- Open hull of a tracked robot; 200 yearly; dust, knocks.
- Datum, mm: X forward from deck middle, Y from centreline, Z from ground. Underside at Z 78.
- Lid: inside X −173 to 219, Y ±126, underside Z 169, sloping down 48° behind X −144. From X 144 its cheeks converge 21° each, lower edges rising 21°. M5 screws: X 0, ±112.5; Y ±111.5. Ribs 22 wide at X −42.5, 22.5, 87.5 reach Y ±118.
- Welded rails reach inward to X ±120.
- Track units: 8 mm pilots through both sides, X/Z −84/89, 18.5/115, 81/89; 290 N a side.
- Motors inside: 22 mm coupling at X/Z −139/106.5; four M4 on 42 x 28, centred 11 ahead, tilted 10° up.
- Handle: M4 at Y ±66, Z 115; 300 N rearward, backed by a channel.
- Floor standoffs: 4.2 holes, X −69.5, 1.5, Y 0, ±70.5; 7.1 holes, X 50, Y ±79.
- Radio pane 50 x 90 at X 107.

The hull has to hold many fittings in true positions, in a shape that needs no tooling at 200 a year. One laser-cut blank of 1 mm stainless 304 does that: all holes are cut flat, then floor, walls, back and bow are folded up. Scratches won't rust.

- The sides stand 250.8 mm apart outside, which leaves the lid 0.6 mm of play a side.
- Each wall's top folds inward to Y 103, as a seat for the lid and its clinch nuts. The rim is notched 25 mm wide where the lid's ribs pass.
- Side load: 290 N / 3 pilots on 8 x 1 mm of sheet is 12 MPa.
- The coupling passes a 24 mm hole.
- The radio opening is 38 x 78 mm, so the pane laps it by 6 mm all round.
- The bow follows the lid's 21° cheeks and ends in an upright lip 11 mm high.
- Round reliefs at the floor's corners let neighbouring bends form without tearing.

The model, in FreeCAD:

```python
"""Tub."""

import FreeCAD as App
import Part
from FreeCAD import Vector
from math import cos, radians, sin, tan

SIDES = {"right": -1, "left": 1}
CLEAR = {3: 3.4, 4: 4.5, 5: 5.5, 6: 6.6}  # clearance holes, ISO 273 medium
BRUSHED = 0.25  # edge break of the hull and the side plates; brushes round it, and it is drawn as a chamfer
SHEET, BEND_R, SEAM, RELIEF = 1, 1, 0.4, 1.2  # sheet, inside bend radius, gap in seams, corner relief
COVER_PLAY = 0.6  # a side, between cover and tub: two bends and two coats
DECK_Z, DECK_X, DECK_Y = 170, 144, 127  # height, half length, half width
TAIL_X = -174
TAIL_ANGLE = 48
NOSE_X = 220
NOSE_ANGLE = 21
FLOOR_Z, FLANGE_Y, STEM_H = 78, 103, 10
TUB_Y, TUB_X, TUB_TOP = DECK_Y - SHEET - COVER_PLAY, TAIL_X + SHEET + COVER_PLAY, DECK_Z - SHEET
STEM_X = NOSE_X - SHEET - COVER_PLAY
LAP = SHEET / cos(radians(NOSE_ANGLE)) + SEAM
WALL_Y = TUB_Y - SHEET
TAIL_Z = DECK_Z + (TAIL_X + DECK_X) * tan(radians(TAIL_ANGLE))
SIDE_SCREWS = [(k * 112.5, s * 111.5) for s in (-1, 1) for k in (-1, 0, 1)]
END_SCREW_X = 132
PAYLOAD_HOLES = [(22.5, 130, 130, 7), (73.5, 59, 92, 4)]  # middle, pitch along, pitch across, diameter
RAIL_FRONT = 12
BEAM_W = 22
BEAM_Y = 118
BEAM_PLAY = 1.5
BEAM_X = [PAYLOAD_HOLES[0][0] + k * PAYLOAD_HOLES[0][1] / 2 for k in (-1, 0, 1)]
CLINCH, STANDOFF_D = (6.4, 8.7, 2), {3: 4.2, 4: 7.1}  # M5 nut: hole, body, height; standoffs; both of the hardened kind for stainless sheet
HANDLE_Z = 115
HANDLE_SPAN = 132
AXLE_Z = 106.5
DRIVE_X = -139
MOUNTS = [(-84, 89), (18.5, 115), (81, 89)]
PILOT_D = 8
PILOT_PLAY = 0.2
COUPLING_D = 22
GEARBOX = (58, 40, 35)
GEARBOX_END = 18
MOTOR_TILT = 10
MOTOR_HOLES = [(GEARBOX_END - GEARBOX[0] / 2 + i * 21, j * 14) for i in (-1, 1) for j in (-1, 1)]  # M4 on 42 x 28
BOARD_X = -34
BOARD_HOLES = [(i * 35.5, j * 70.5) for i in (-1, 1) for j in (-1, 0, 1)]
BATTERY = (38, 135, 36)
BATTERY_X = 50
STRAP_PLAY = 0.5
STRAP_SCREW_Y = BATTERY[1] / 2 + STRAP_PLAY + 11
RECEIVER_X = 107
WINDOW = (50, 90, 3)
WINDOW_LAP = 6
WINDOW_R = 5


def polar(r, angle):
    return r * cos(radians(angle)), r * sin(radians(angle))


class Flange:
    def __init__(self, plane, parent=None, start=None, end=None, angle=0, centre=None, axis=None):
        self.plane, self.parent = plane, parent
        self.start, self.end, self.angle = start, end, angle
        self.centre, self.axis = centre, axis
        self.normal = plane.Rotation.multVec(Vector(0, 0, 1))


def setback(angle=90):
    """From the outside corner of a bend to where its radius starts."""
    return (BEND_R + SHEET) * tan(radians(angle) / 2)


def fold(parent, start, end, angle):
    """A flange on its parent's edge from start to end (the parent lies to the left); a positive angle folds toward the parent's +Z."""
    normal = parent.normal
    start, end = [Vector(*p) - normal * (Vector(*p) - parent.plane.Base).dot(normal) for p in (start, end)]
    along = (start - end).normalize()
    middle = (start + end) * 0.5
    centre = middle + normal * (SHEET + BEND_R if angle > 0 else -BEND_R)
    axis = along * (1 if angle > 0 else -1)
    turn = App.Rotation(axis, abs(angle))
    z_dir = turn.multVec(normal)
    plane = App.Placement(centre + turn.multVec(middle - centre), App.Rotation(along, z_dir.cross(along), z_dir, "ZXY"))
    return Flange(plane, parent, start, end, angle, centre, axis)


def base(z):
    return Flange(App.Placement(Vector(0, 0, z), App.Rotation()))


def polygon_face(points):
    return Part.Face(Part.makePolygon(points + [points[0]]))


def edge_face(flange):
    """The sheet's section where the flange's bend starts."""
    up = flange.parent.normal * SHEET
    return polygon_face([flange.start, flange.end, flange.end + up, flange.start + up])


def on(flange, *points):
    """Points of the product in the flange's own coordinates."""
    local = [flange.plane.inverse().multVec(Vector(*p)) for p in points]
    return [(p.x, p.y) for p in local]


def panel(flange, *points):
    """The flange's outline: its bend line, then the given corners, which run from the bend's start round to its end."""
    half = (flange.end - flange.start).Length / 2
    return polygon_face([flange.plane.multVec(Vector(x, y, 0)) for x, y in [(-half, 0), (half, 0), *points]])


def straight(flange, length):
    half = (flange.end - flange.start).Length / 2
    return panel(flange, (half, length), (-half, length))


def brushed(flange, outline, bends, edge):
    """The flange's flat, one sheet thick, with its edges broken where no bend starts."""
    flat = outline.extrude(flange.normal * SHEET)
    free = []
    for e in flat.Edges:
        across = (e.Vertexes[1].Point - e.Vertexes[0].Point).dot(flange.normal)
        middle = Part.Vertex(e.CenterOfMass)
        if abs(across) < 1e-6 and all(middle.distToShape(bend)[0] > 0.01 for bend in bends):
            free.append(e)
    return flat.makeChamfer(edge, free)


def rounded_box(length, width, height, radius, x, y, z):
    """A box on z, centred on x and y, with its upright edges rounded."""
    box = Part.makeBox(length, width, height, Vector(x - length / 2, y - width / 2, z))
    return box.makeFillet(radius, [e for e in box.Edges if e.BoundBox.ZLength > height / 2])


def taper(x):
    """How far nose, bow and cheeks have drawn in."""
    return (x - DECK_X) * tan(radians(NOSE_ANGLE))


def bow_point(x, s):
    return x, s * (DECK_Y - taper(x)), FLOOR_Z + taper(x)


def motor_plane(s):
    x_dir = Vector(-cos(radians(MOTOR_TILT)), 0, -sin(radians(MOTOR_TILT)))
    z_dir = Vector(0, s, 0)
    return App.Placement(Vector(DRIVE_X, s * WALL_Y, AXLE_Z), App.Rotation(x_dir, z_dir.cross(x_dir), z_dir, "ZXY"))


def tub_flanges():
    floor, f = base(FLOOR_Z), {}
    rear, front, side, end = TUB_X + setback(), DECK_X - setback(NOSE_ANGLE), TUB_Y - setback(), END_SCREW_X - RAIL_FRONT - SEAM
    f["back"] = fold(floor, (rear, side - RELIEF, 0), (rear, RELIEF - side, 0), 90)
    f["bow"] = fold(floor, (front, RELIEF - side, 0), (front, side - RELIEF, 0), NOSE_ANGLE)
    x, y, z = bow_point(STEM_X - polar(setback(90 - NOSE_ANGLE), NOSE_ANGLE)[0], 1)
    f["stem"] = fold(f["bow"], (x, 2 * LAP - y, z), (x, y - 2 * LAP, z), 90 - NOSE_ANGLE)
    for name, s in SIDES.items():
        f[name + " wall"] = fold(floor, *[(rear + RELIEF, s * side, 0), (front - RELIEF, s * side, 0)][::-s], 90)
        f[name + " flange"] = fold(f[name + " wall"], *[(-end, 0, TUB_TOP - setback()), (end, 0, TUB_TOP - setback())][::-s], 90)
    return f


edge = BRUSHED

f = tub_flanges()
rear, front, side, low, top = f["back"].start.x, f["bow"].start.x, TUB_Y - setback(), FLOOR_Z + setback() + RELIEF, TUB_TOP - setback()
back_top, end = TAIL_Z - RELIEF, END_SCREW_X - RAIL_FRONT - SEAM

floor = Part.makeBox(front - rear, 2 * side, SHEET, Vector(rear, -side, FLOOR_Z))
holes = [(x, s * side, RELIEF) for x in (rear, front) for s in (-1, 1)]
holes += [(BOARD_X + x, y, STANDOFF_D[3] / 2) for x, y in BOARD_HOLES]
holes += [(BATTERY_X, s * STRAP_SCREW_Y, STANDOFF_D[4] / 2) for s in (-1, 1)]
floor = floor.cut([Part.makeCylinder(r, SHEET, Vector(x, y, FLOOR_Z)) for x, y, r in holes])
length, width = [v - 2 * WINDOW_LAP for v in WINDOW[:2]]
floor = floor.cut(rounded_box(length, width, SHEET, WINDOW_R, RECEIVER_X, 0, FLOOR_Z))
# the holes for standoffs and clinch nuts keep their square edges
rim = [e for e in floor.Edges if e.BoundBox.ZLength < SHEET / 2
       and abs(e.CenterOfMass.x - RECEIVER_X) < length / 2 + 0.01 and abs(e.CenterOfMass.y) < width / 2 + 0.01]
floor = floor.makeChamfer(edge, rim)

bends = [edge_face(flange).revolve(flange.centre, flange.axis, abs(flange.angle)) for flange in f.values()]
flats = []
y = WALL_Y - SEAM
flats.append(brushed(f["back"], panel(f["back"], *on(f["back"], (0, y, low), (0, y, back_top), (0, -y, back_top), (0, -y, low))), bends, edge))
near, far = DECK_X + 6 * RELIEF, f["stem"].start.x
corners = [bow_point(near, -1), bow_point(far, -1), bow_point(far, 1), bow_point(near, 1)]
flats.append(brushed(f["bow"], panel(f["bow"], *on(f["bow"], *corners)), bends, edge))
flats.append(brushed(f["stem"], straight(f["stem"], STEM_H), bends, edge))
for name, s in SIDES.items():
    wall, flange = f[name + " wall"], f[name + " flange"]
    shoulder = top - RELIEF
    corners = [(TUB_X, low), (TUB_X, back_top), (TUB_X + (shoulder - back_top) / tan(radians(TAIL_ANGLE)), shoulder), (-end, shoulder), (-end, top),
               (end, top), (end, shoulder), (front - RELIEF, shoulder)]
    flat = brushed(wall, panel(wall, *on(wall, *[(x, 0, z) for x, z in corners])[::-s]), bends, edge)
    coupling_r = COUPLING_D / 2 + 1
    holes = [(0, 0, coupling_r)] + [(u, v, CLEAR[4] / 2) for u, v in MOTOR_HOLES]
    flat = flat.cut([Part.makeCylinder(r, SHEET, motor_plane(s).multVec(Vector(u, v, 0)), Vector(0, s, 0)) for u, v, r in holes])
    rim = [e for e in flat.Edges if type(e.Curve) == Part.Circle and abs(e.Curve.Radius - coupling_r) < 1e-4]
    flats.append(flat.makeChamfer(edge, rim))
    flats.append(brushed(flange, straight(flange, side - FLANGE_Y), bends, edge))
tub = floor.multiFuse(bends + flats).removeSplitter()

tools = [Part.makeCylinder((PILOT_D + PILOT_PLAY) / 2, 2 * TUB_Y, Vector(x, -TUB_Y, z), Vector(0, 1, 0)) for x, z in MOUNTS]
tools += [Part.makeCylinder(CLINCH[0] / 2, SHEET, Vector(x, y, TUB_TOP - SHEET)) for x, y in SIDE_SCREWS]
tools += [rounded_box(BEAM_W + 2 * BEAM_PLAY, 2 * (BEAM_Y + BEAM_PLAY), SHEET, BEAM_PLAY, x, 0, TUB_TOP - SHEET) for x in BEAM_X]
tools += [Part.makeCylinder(CLEAR[4] / 2, SHEET, Vector(TUB_X, s * HANDLE_SPAN / 2, HANDLE_Z), Vector(1, 0, 0)) for s in (-1, 1)]
tub = tub.cut(tools)

result = tub
Part.show(result)
```
